The flywheel of a small push-and-go motor spins at about 15,600 rpm on this shaft when the toy rolls at 1 m/s. Five stamped steel discs with 1.62 mm bores fill x −9.8 to −3.8. A plastic pinion has a hub with a 1.62 mm bore from x −3.2 to −1.0, then teeth with a 1.54 mm bore up to x 2.2 that must not be stretched. The shaft runs in blind plastic holes of 1.62 mm, from x −14.2 to −10.4 and from x 8.7 to 12.5. Discs and pinion have to reach their places by hand press without a gauge and stay there under 3.5 N mm. 300,000 shafts a year are needed.

Everything pressed on must first slide over a journal that still fits its bearing. The wire is therefore 1.5 mm, which passes the 1.62 mm bores freely and has 0.12 mm of play in the bearings. Only the seats under the discs and the pinion's hub are raised, by a rolled knurl, to 1.7 mm over its crests, for 0.08 mm of interference. Only the crests bite into the bores; a smooth seat of that size would be far too tight for the steel discs. The wire under the pinion's teeth stays plain, so they are not stretched.

A collar 2.8 mm across and 0.6 mm thick fills the gap between discs and hub. The discs come from one end and the pinion from the other, each over a short cone and up to the collar.

Heading raises the collar out of C45 wire at high rate, and rolling then raises the knurls. The shaft is 26.1 mm long, 0.6 mm less than the distance between the floors of its holes, so it cannot jam endwise.

The model, in build123d:

```python
"""Flywheel shaft, drawn along z, which is the brief's x. Its knurls are drawn plain, at their size over the crests."""

from functools import cache
from build123d import *

SHAFT_D = 1.5
SHAFT_KNURL_D = 1.7
SHAFT_COLLAR_D = 2.8
SHAFT_CHAMFER, SHAFT_COLLAR_T, KNURL_LEAD = 0.2, 0.6, 0.3
END_PLAY = 0.3
AXLE_GEAR_X = 2.4
AXLE_GEAR_W = 3.2
PINION_HUB_L = 2.2
FLYWHEEL_X = -9.8
DISCS = 5
DISC_T = 1.2
CASE_X = -10.9
THRUST = 0.5
JOURNAL_L = 3.8
TAKE_OFF_W = 2.8
PINION_X = FLYWHEEL_X + DISCS * DISC_T + SHAFT_COLLAR_T
CASE_FACE, LID_FACE = CASE_X + THRUST, AXLE_GEAR_X + AXLE_GEAR_W + TAKE_OFF_W + END_PLAY
SHAFT_X, SHAFT_END = CASE_FACE - JOURNAL_L + END_PLAY, LID_FACE + JOURNAL_L - END_PLAY


def wire_profile(d, start, end, steps=()):
    """A pointed wire as (radius, height) points, with the steps of its knurls and collar."""
    r, c = d / 2, SHAFT_CHAMFER
    return [(r - c, start), (r, start + c), *steps, (r, end - c), (r - c, end)]


def flywheel_shaft_profile():
    """The discs come from one end and the pinion from the other, each over a cone and up to the collar."""
    r, knurl, collar = SHAFT_D / 2, SHAFT_KNURL_D / 2, SHAFT_COLLAR_D / 2
    seat, end = PINION_X - SHAFT_COLLAR_T, PINION_X + PINION_HUB_L
    steps = [(r, FLYWHEEL_X - KNURL_LEAD), (knurl, FLYWHEEL_X), (knurl, seat), (collar, seat), (collar, PINION_X), (knurl, PINION_X), (knurl, end - KNURL_LEAD), (r, end)]
    return wire_profile(SHAFT_D, SHAFT_X, SHAFT_END, steps)


def wire_shaft(profile):
    with BuildPart() as part:
        with BuildSketch(Plane.XZ):
            Polygon((0, profile[0][1]), *profile, (0, profile[-1][1]), align=None)
        revolve(axis=Axis.Z)
    return part.part


@cache
def make_flywheel_shaft():
    return wire_shaft(flywheel_shaft_profile())


result = make_flywheel_shaft()
```
